Each side of a field robot's hood has a rear bay, closed by a removable panel. On the left, two fans blow hot air out through it; on the right the same openings let air in. One panel should suit both sides.

Datum: the bay's lower front corner, seen from the left.

- The bay is 820 mm long. The next panel starts 0.5 mm ahead of the datum, and the shoulder above begins 502 mm up.
- The frame takes M6 button screws at 12, 280, 550 and 805.5 mm along, both 12.5 and 487 mm up, and at 12 and 805.5 mm along, 220 mm up.
- The fans' duct meets the left panel's inside from 48 to 662 mm along and from 35 to 398 mm up, with 2 mm walls.
- At least 0.10 m² of window must lie inside that duct. Each window gets a mesh that laps it by 10 mm.
- More air must enter outside the duct.
- Taken off by hand in the field; 40 a year.

A flat panel without flanges has no hand, so the same blank fits left and right. It is 2 mm DC01, 819.5 x 500 mm, laser-cut and powder coated. At 40 a year the laser makes every opening without a press tool.

Ten 7 mm holes match the frame. They give the M6 screws 0.5 mm of play all round, and with the screws at most 270 mm apart along the edges the sheet needs no folds.

Two windows, each 268 mm long and 210 mm high, open 0.113 m². They stay at least 13 mm inside the duct's walls, so the meshes with their 10 mm lap fit within it. A 42 mm web between them keeps the sheet in one piece. The windows slope up by 54 mm over their length.

Sixteen slots, 8 mm wide, lie behind the duct's end and let cool air into the hood. They stop short of the rear screws.

The part in CadQuery (millimetres):

```python
"""Rear panel, seen from the left: x runs back and y up from the robot's own origin, so the bay's lower front corner lies at (-120, 408)."""

from math import atan2, degrees, hypot
import cadquery as cq

SIDES = (-1, 1)  # below and above the seam at the panel's top
FLOOR_Z = 408
ARCH_X = -526
SKIN, SEAM = 2, 1
SEAM_Z = 909
SPLIT_X = -120
TAIL_X = 700
SCREW_OFF, SEAM_OFF, MID_ROW_Z, PANEL_HOLE = 12, 14, 628, 7
MESH_X, MESH_Z, MESH_W, MESH_H, MESH_RISE, MESH_STEP = -54, 458, 268, 210, 54, (310, 61)
TUBE_W = 50
TUBE_H = 25
FRAME_X0 = -750
FRAME_X1 = TAIL_X - SKIN
SILL_X0 = ARCH_X + 1
SILL_Z = FLOOR_Z + TUBE_H / 2
POST_XS, NOSE_POST_X, TAIL_POST_X = (SILL_X0 + TUBE_W / 2, SPLIT_X), FRAME_X0 + TUBE_H / 2, FRAME_X1 - TUBE_H / 2
COLUMN_XS = (NOSE_POST_X, POST_XS[0] - SCREW_OFF, SPLIT_X - SCREW_OFF, SPLIT_X + SCREW_OFF, 160, 430, TAIL_POST_X)
SIDE_SCREWS = ([(x, SEAM_Z + k * SEAM_OFF) for k in SIDES for x in COLUMN_XS] + [(x, SILL_Z) for x in COLUMN_XS[1:]]
               + [(x, MID_ROW_Z) for x in (*COLUMN_XS[:4], TAIL_POST_X)])

PANEL_TOP = SEAM_Z - SEAM


def mesh_window():
    points = [(0, 0), (MESH_W, MESH_RISE), (MESH_W, MESH_RISE + MESH_H), (0, MESH_H)]
    return cq.Sketch().polygon(points + points[:1]).vertices().fillet(3)


MESH_AT = [(MESH_X + k * MESH_STEP[0], MESH_Z + k * MESH_STEP[1]) for k in range(2)]


def make_rear_panel():
    x0 = SPLIT_X + SEAM / 2
    panel = (
        cq.Workplane("XY", origin=(x0, FLOOR_Z, 0))
        .box(TAIL_X - x0, PANEL_TOP - FLOOR_Z, SKIN, centered=(False, False, True))
        .edges("|Z")
        .fillet(1)
    )
    windows = (
        cq.Workplane("XY")
        .placeSketch(*[mesh_window().moved(cq.Location((x, z, 0))) for x, z in MESH_AT])
        .extrude(SKIN / 2, both=True)
    )
    run, rise, width = 665 - 583, 514 - 497, 8
    slots = (
        cq.Workplane("XY")
        .pushPoints([(583 + run / 2, 497 + rise / 2 + 21 * k) for k in range(16)])
        .slot2D(hypot(run, rise) + width, width, degrees(atan2(rise, run)))
        .extrude(SKIN / 2, both=True)
    )
    screws = (
        cq.Workplane("XY")
        .pushPoints(SIDE_SCREWS)
        .circle(PANEL_HOLE / 2)
        .extrude(SKIN / 2, both=True)
    )
    return panel.cut(windows).cut(slots).cut(screws)


result = make_rear_panel()
```
